When our pruning shears snap through a twig, the two handles must not clack together. Design the soft stop that ends the stroke.

Datum: the centre of the top of a cast post on one handle, axis outwards. The post is 10.5 mm across, with a 4.5 mm hole, 5.5 mm deep, plus a drill point. Another post, also 10.5 mm across, arrives head-on and should just touch the stop at 3.5 mm from the datum. A coil spring with a 12 mm bore surrounds both posts and bows a little as it closes.

A full squeeze on empty jaws puts about 550 N on the stop for a moment. It must stay in by itself, without glue, through rain, grease and garden dirt. 200,000 a year.

Grease and water point to nitrile rubber, compression moulded as one stepped plug. It is a hard grade, 90 Shore A, because the room is small for the load.

The head is 3.5 mm high, as the gap dictates, and 10.5 mm across, the same as the posts. Going wider would bring it against the bowing coil. At 550 N that gives 550/87 = 6.3 MPa, above the 5 MPa or so I would choose, so its life needs testing.

The stem is 5 mm in a 4.5 mm hole, a press fit that needs no glue. Squeezed rubber keeps its volume and grows longer, so the stem is only 4 mm long. It fills about 82% of the hole, and the head can seat flat on the post. Both end edges are rounded by 0.5 mm; at the stem this helps it to enter.

The model, in CadQuery:

```python
"""Bumper."""

import cadquery as cq

BEDDING = 0.2  # the handles stand so much closer at the spring once the tangs have bedded in their pockets
SEAT_Y = 6 + BEDDING / 2
POST_TOP_D = 10.5
HOOK_POST_H = 3
BLADE_POST_H = 5.5
BUMPER_D, BUMPER_R, BUMPER_STEM_D, BUMPER_STEM_L = POST_TOP_D, 0.5, 5, 4  # 90 Shore A
BUMPER_H = 2 * SEAT_Y - BEDDING - HOOK_POST_H - BLADE_POST_H  # it meets the other post when the jaws are shut

stem = cq.Workplane("XY").circle(BUMPER_STEM_D / 2).extrude(-BUMPER_STEM_L)
bumper = (
    cq.Workplane("XY")
    .circle(BUMPER_D / 2)
    .extrude(BUMPER_H)
    .union(stem)
    .faces("<Z or >Z")
    .edges()
    .fillet(BUMPER_R)
)

result = bumper
```
